We need the layer between a waist belt and its wearer. The belt carries two leg drives, a battery and a controller; with the belt itself they weigh about 46 N.

Measured from the belt's centre, its inner face has flats at 98.5 mm (front), 120.5 mm (61° round from the front), 125.5 mm (115°) and 102.5 mm (rear), the same on both sides. The corners between them have radii of 29.5, 54.5 and 39.5 mm. The belt is 76 mm high and open for 110 mm at the front.

Three metal plates, 56 × 14 mm and 2.5 mm thick, lie on the inner face with flush screw heads. The wearer must not feel them. Staff have to reach those screws now and then, and sweat will wear the layer out. 200 a year.

The plates decide the thickness. Foam of 6 mm leaves 3.5 mm over a 2.5 mm plate, so the wearer sits on foam and not on an edge or a screw.

I make the lining as high as the belt, 76 mm, and end it at the same front opening, so no bare strip of belt touches the wearer. It is one piece about 640 mm long, measured along its middle, with no seam at the hips.

Knit-faced foam suits skin and sweat. It is die-cut flat as a plain rectangle, then laid round a warm form so that it keeps the belt's corners and does not wrinkle there. It needs no holes, because it covers the screws. A self-adhesive back holds it; to reach a screw, staff peel the lining off and fit a new one.

The part in OpenSCAD (millimetres):

```openscad
// Belt lining. The origin is the belt's centre at half its height; X points up, Y to the wearer's left and Z to the rear.

$fn = 360; // a vertex at every whole degree, so the arcs meet the facets exactly

WEB_T = 1.5;
BELT_W = 76;
BELT_GAP = 110;
BELT_FACETS = [[0, 104], [61, 126], [115, 131], [180, 108]]; // [angle from the front, distance of the outside]
BELT_CORNERS = [35, 60, 45];
BELT_PAD_T = 3;
BELT_STIFFENER = [64, 1];
BELT_T = WEB_T + BELT_PAD_T + BELT_STIFFENER[1];
BELT_LINING_T = 6;
BELT_FRONT = -BELT_FACETS[0][1];
eps = 0.1;

function polar(radius, degrees) = radius * [cos(degrees), sin(degrees)];

// The centre of the corner between facets i and i + 1, on the wearer's left.
function corner_centre(i) =
    let (
        radius = BELT_CORNERS[i],
        na = polar(1, BELT_FACETS[i][0] - 90),
        nb = polar(1, BELT_FACETS[i + 1][0] - 90),
        da = BELT_FACETS[i][1] - radius,
        db = BELT_FACETS[i + 1][1] - radius,
        det = na.x * nb.y - na.y * nb.x
    )
    [(da * nb.y - db * na.y) / det, (db * na.x - da * nb.x) / det];

// The closed outline of the belt so deep under its outside.
module belt_outline(depth) {
    hull()
        for (i = [0 : len(BELT_CORNERS) - 1], side = [-1, 1]) {
            centre = corner_centre(i);
            translate([side * centre.x, centre.y])
                circle(r = BELT_CORNERS[i] - depth);
        }
}

// The edge view of a layer, open at the front.
module belt_section(depth, thickness) {
    difference() {
        belt_outline(depth);
        belt_outline(depth + thickness);
        translate([-BELT_GAP / 2, BELT_FRONT + depth - eps])
            square([BELT_GAP, thickness + 2 * eps]);
    }
}

rotate([90, 0, 90])
    linear_extrude(height = BELT_W, center = true)
        belt_section(BELT_T, BELT_LINING_T);
```
